- Red frame between a robot's left side panel and its lid; closes the body there.
- Datum: robot's centre at floor level; x forward, y left, z up.
- Outer surface flush with the body: y 208 back from x 74, then 100 mm radius forward.
- Lid swings inside y 175.
- Below: deck, top at z 693. Forward of x 84 it ends at y 181; beside it a door pillar, its front at x 110, ends at z 689.8. Above: cap, its underside through x -39, z 937.5, falling forward at 11.3 degrees.
- Side panel, 3 mm, lies flush; its front edge runs through x, z (85, 781), (-9, 846), (-21, 872), (-39, 937.5), and straight down from the first. Seam 0.6.
- Head plate, outer face y 146: M4 nuts at x -84, z 725 and 845, screwed from outside before the panel goes on.
- Lid tray: its 1.5 mm aluminium side, outer face y 177, stands against this part from x -31 to 87. An M4 screw from inside the tray, at x 45, z 750, passes through both to a boss behind the panel, which ends at y 180.
- A hand may push the panel with 50 N.
- 60 a year.

Curved outside, stepped along the panel and carried on a plate 31 mm further in: bent sheet would take several pieces, and a mould isn't worth making for 60 a year. I sinter it in PA12 and paint it.

The inner wall is 3 mm thick, from y 177 to 180, which clears the lid by 2 mm and gives the panel's boss its seat. A push on the panel goes through that boss into the wall, and on into the tray's side, which backs it. Around the panel's front edge stands a solid rim. It has a rebate 4 mm deep, so the 3 mm panel lies flush with 1 mm to spare behind it (0.4 mm at x 85, where the body curves in), and a ledge about 4.6 mm wide backs the panel's edge. Behind the rest of the panel the part is hollow, which saves powder and weight.

Two 16 mm posts reach in to the head plate. They are bored 9 mm wide almost to the end, so short M4 screws clamp only the last 5 mm. The rim's outer edge toward the lid has a 6 mm bevel, which fades out between x 74 and 108 as the body curves in.

CAD program (OpenSCAD, mm):

```openscad
// Left shoulder.

$fn = 96;
eps = 0.1;

HALF_LENGTH = 220;
HALF_WIDTH = 208;
END_R = 250;
CORNER_R = 100;
END_X = END_R - HALF_LENGTH;
CORNER_Y = HALF_WIDTH - CORNER_R;
END_ANGLE = asin(CORNER_Y / (END_R - CORNER_R));
FLAT_X = (END_R - CORNER_R) * cos(END_ANGLE) - END_X;
COVER_T = 3;
SEAM = 0.6;
DECK_T = 3;
TOP_DECK_Z = 690;
TOP_DECK_TOP = TOP_DECK_Z + DECK_T;
TOP_SLOPE = 11.3;
TOP_X = -39;
TOP_Z = 937.5;
PANEL_X = 85;
PANEL_EDGE = [[PANEL_X, 781], [-9, 846], [-21, 872], [TOP_X, TOP_Z]];  // x, z of the white panel's stepped front edge
FRAME_EDGE = [[125, 700], [125, 763], [108, 782], [1, 852], [-14, 892], [-30, 936]];  // x, z of the red frame round it
FRAME_Y = 177;
FRAME_BEVEL = 6;
PILLAR_X = 110;
DECK_NOSE_Y = 181;
HEAD_Y = 143;
SHOULDER_BACK = -95;
SHOULDER_SCREWS = [[-84, 725], [-84, 845]];
PANEL_BOSS = [45, 750];
CLEARANCE_4 = 4.5;

FRAME_TOP = [FRAME_EDGE[5][0] - 12, 966];
BEVEL_EDGE = [for (i = [1:5]) FRAME_EDGE[i], FRAME_TOP];

function top_z(x) = TOP_Z - (x - TOP_X) * tan(TOP_SLOPE);

// Outward normal of the edge from p to q, and the mitre between two normals
function normal(p, q) = [q[1] - p[1], p[0] - q[0]] / norm(q - p);
function mitre(m, n) = (m + n) / (1 + m * n);

// An x, z profile extruded from y0 to y1
module sideways(y0, y1) {
    translate([0, y1, 0])
        rotate([90, 0, 0])
            linear_extrude(y1 - y0)
                children();
}

module block(x0, x1, y0, y1, z0, z1) {
    translate([x0, y0, z0])
        cube([x1 - x0, y1 - y0, z1 - z0]);
}

// The rounded left side of the plan
module column(z0, z1) {
    translate([0, 0, z0])
        linear_extrude(z1 - z0)
            hull()
                for (x = [-FLAT_X, FLAT_X])
                    translate([x, CORNER_Y])
                        circle(CORNER_R, $fn = 360);
}

module above_top(lift = 0) {
    translate([TOP_X, 0, TOP_Z])
        rotate([0, TOP_SLOPE, 0])
            translate([-400, -400, lift])
                cube([800, 800, 200]);
}

// The white panel as seen from the side
module panel_outline(grow, z0) {
    offset(delta = grow)
        polygon(concat([[PANEL_X, z0]], PANEL_EDGE, [[-300, top_z(-300)], [-300, z0]]));
}

// Triangular cutter that follows an edge of the outer face, mitred at its corners
module edge_bevel(path, size, y) {
    last = len(path) - 1;
    normals = [for (i = [0:last - 1]) normal(path[i], path[i + 1])];
    out = [for (i = [0:last]) mitre(normals[max(i - 1, 0)], normals[min(i, last - 1)])];
    points = [
        for (i = [0:last])
            let (p = path[i] + eps * out[i], q = path[i] - (size + eps) * out[i])
                each [[p[0], y - size - eps, p[1]], [q[0], y + eps, q[1]], [p[0], y + eps, p[1]]]
    ];
    sides = [
        for (i = [0:last - 1], k = [0:2])
            let (a = 3 * i + k, b = 3 * i + (k + 1) % 3)
                [a, b, b + 3, a + 3]
    ];
    polyhedron(points, concat([[0, 2, 1]], sides, [[3 * last, 3 * last + 1, 3 * last + 2]]));
}

module frame() {
    intersection() {
        difference() {
            sideways(FRAME_Y, HALF_WIDTH)
                polygon(concat(
                    [[SHOULDER_BACK, TOP_DECK_Z], [PILLAR_X, TOP_DECK_Z]],
                    FRAME_EDGE,
                    [FRAME_TOP, [SHOULDER_BACK, 966]]
                ));
            edge_bevel(BEVEL_EDGE, FRAME_BEVEL, HALF_WIDTH);
        }
        column(0, 1000);
    }
}

module left_shoulder() {
    difference() {
        union() {
            difference() {
                frame();
                above_top(-0.2);
                // rebate for the white panel
                sideways(HALF_WIDTH - COVER_T - 1, HALF_WIDTH + 6)
                    panel_outline(SEAM, 600);
                // hollow
                sideways(FRAME_Y + 3, FRAME_Y + 43)
                    panel_outline(-4, 600);
                block(SHOULDER_BACK - 1, -47, FRAME_Y + 3, HALF_WIDTH + 1, 900, 1000);
                block(SHOULDER_BACK - 1, PANEL_X, 0, HALF_WIDTH + 1, 600, TOP_DECK_TOP + 0.2);
                block(0, 140, 0, DECK_NOSE_Y + 0.5, 600, TOP_DECK_TOP + 0.2);
            }
            // screw bosses
            sideways(HEAD_Y + DECK_T, FRAME_Y + 1)
                for (p = SHOULDER_SCREWS)
                    translate(p)
                        circle(8);
        }
        // screw heads
        sideways(HEAD_Y + 8, FRAME_Y + 3 + eps)
            for (p = SHOULDER_SCREWS)
                translate(p)
                    circle(d = 9);
        // screw clearance
        sideways(FRAME_Y - 37, FRAME_Y + 3 + eps)
            for (p = concat(SHOULDER_SCREWS, [PANEL_BOSS]))
                translate(p)
                    circle(d = CLEARANCE_4);
    }
}

left_shoulder();
```
